Design the cover for a 96-well plate incubated at 37 °C and lit from above; it must pass gas, keep each well's condensate to itself and go on one way round. Take z = 0 at the top of the band it rests on: the band is 123.2 x 81.2 mm there, 123.5 x 81.5 at z = -7.8, with a 4.5 mm chamfer at A1. Cups 12 x 8 at 9 mm pitch have 6.6 mm bores and rims 7.8 mm across at z = -0.2. It also fits a second plate of nearly that outline, with a flat-topped lip 119.4 x 77.4 mm outside, level with its well rims. Robots take lids 127 x 85 mm outside. Stacked plates put 5 N on top through a flange 124.76 x 82.48 mm inside and 1.5 mm thick, with ribs 1.1 mm above its foot. Production is 200,000 a year.

Light from above calls for a clear window, so I choose clear polystyrene, injection moulded and gated on the skirt to keep the scar out of view. Window and skirt are 1.2 mm thick.

Six stand-offs, 0.6 mm high, hold the window off the band and leave a path for gas. They reach 3.1 mm inward, far enough to land on the second plate's lip. Each sits at the root of a guide rib 0.3 mm proud of the skirt; the ribs leave about 0.5 mm of total play on the band. The skirt's 5.5 mm corner chamfer clears the band's at A1, but rides up on a square corner if the lid is reversed.

Over each cup hangs a ring 8.7 mm across and 0.4 mm high. It stops 0.4 mm above the cup's rim, and 0.2 mm above the rims of the second plate.

On top, a ridge 124 x 82 mm outside and 0.8 mm high locates the next flange with 0.38 and 0.24 mm a side, and stays under its ribs.

CAD program (build123d, mm):

```python
"""Lid, from the lower edge of its skirt: the top of the band, z = 0 in the brief, is at z = 7 here."""

from math import sqrt
from build123d import *

WALL = 1.2
DRAFT = 1
EDGE_R, LEAST_CORNER_R = 0.4, 0.7
PITCH, COLUMNS, ROWS = 9, 12, 8  # wells 96: A1 lies 14 and 11 from the lid's edges
RIB_X = 4 * PITCH
LID_L, LID_W, LID_R, LID_KEY = 127, 85, 3, 5.5  # SBS lid
LID_LAP = 7  # skirt below the band's top
STANDOFF_L, STANDOFF_W, STANDOFF_H = 3.2, 1.2, 0.6  # they leave a path for gas
GUIDE_W, GUIDE_T, GUIDE_TAPER = 2.7, 0.3, 4  # tapered ribs inside the skirt
RIDGE_INSET, RIDGE_W, RIDGE_H = 1.5, 1, 0.8  # goes inside the flange of a stacked plate
RING_D, RING_W, RING_H, RING_SIDE = 8.7, 0.6, 0.4, 0.1  # condensation rings
CEILING_Z = LID_LAP + STANDOFF_H
LID_H = CEILING_Z + WALL
LID_PLAN = (LID_L, LID_W, LID_R, LID_KEY)


def wells():
    return GridLocations(PITCH, PITCH, COLUMNS, ROWS)


def outline(plan, inset):
    """A rounded rectangle with its chamfer at A1, drawn in by inset all round."""
    length, width, radius, key = plan
    with BuildSketch() as sketch:
        Rectangle(length - 2 * inset, width - 2 * inset)
        if key:
            chamfer(sketch.vertices().group_by(Axis.X)[0].sort_by(Axis.Y)[-1], key - inset * (2 - sqrt(2)))
        fillet(sketch.vertices(), max(radius - inset, LEAST_CORNER_R))
    return sketch.sketch


def tier(plan, height, inset=0):
    """A drafted block with a rounded top edge: the outside of a shell or, inset, its hollow."""
    with BuildPart() as part:
        extrude(outline(plan, inset), height, taper=DRAFT)
        fillet(part.edges().group_by(Axis.Z)[-1], EDGE_R)
    return part.part


def bead(plan, inset, width, height):
    """A low drafted wall that follows an outline."""
    with BuildPart() as part:
        with BuildSketch():
            add(outline(plan, inset))
            add(outline(plan, inset + width), mode=Mode.SUBTRACT)
        extrude(amount=height)
        draft(part.faces().filter_by(Axis.Z, reverse=True), Plane.XY, DRAFT)
    return part.part


def turned(*profile, floor_r=0):
    """The solid that a profile of (radius, z) points sweeps about z."""
    with BuildPart() as part:
        with BuildSketch(Plane.XZ):
            Polygon(*profile, align=None)
        revolve()
        if floor_r:
            fillet(part.edges().group_by(Axis.Z)[0], floor_r)
    return part.part


outer, inner, tip = RING_D / 2, RING_D / 2 - RING_W, CEILING_Z - RING_H
ring = turned((inner, CEILING_Z), (inner + RING_SIDE, tip), (outer - RING_SIDE, tip), (outer, CEILING_Z))
with BuildPart() as guide:  # a rib on the skirt, with a stand-off at its root
    with BuildSketch(Plane.YZ):
        Trapezoid(GUIDE_W, CEILING_Z, 90 - GUIDE_TAPER, rotation=180, align=(Align.CENTER, Align.MAX))
    extrude(amount=-GUIDE_T)
    draft(guide.faces().sort_by(Axis.X)[0], Plane.XY, -DRAFT)
    with Locations((0, 0, CEILING_Z)):
        Box(STANDOFF_L, STANDOFF_W, STANDOFF_H, align=(Align.MAX, Align.CENTER, Align.MAX))

with BuildPart() as part:
    # window and skirt
    add(tier(LID_PLAN, LID_H))
    add(tier(LID_PLAN, CEILING_Z, WALL), mode=Mode.SUBTRACT)

    # stacking ridge
    with Locations((0, 0, LID_H)):
        add(bead(LID_PLAN, RIDGE_INSET, RIDGE_W, RIDGE_H))
    fillet(part.edges().group_by(Axis.Z)[-1], EDGE_R)

    # two guides on each long side, one at each end
    with GridLocations(2 * RIB_X, 0, 2, 1), PolarLocations(LID_W / 2 - WALL, 2, start_angle=90):
        add(guide.part)
    with PolarLocations(LID_L / 2 - WALL, 2):
        add(guide.part)

    # a ring over each cup
    with wells():
        add(ring)

result = part.part
```
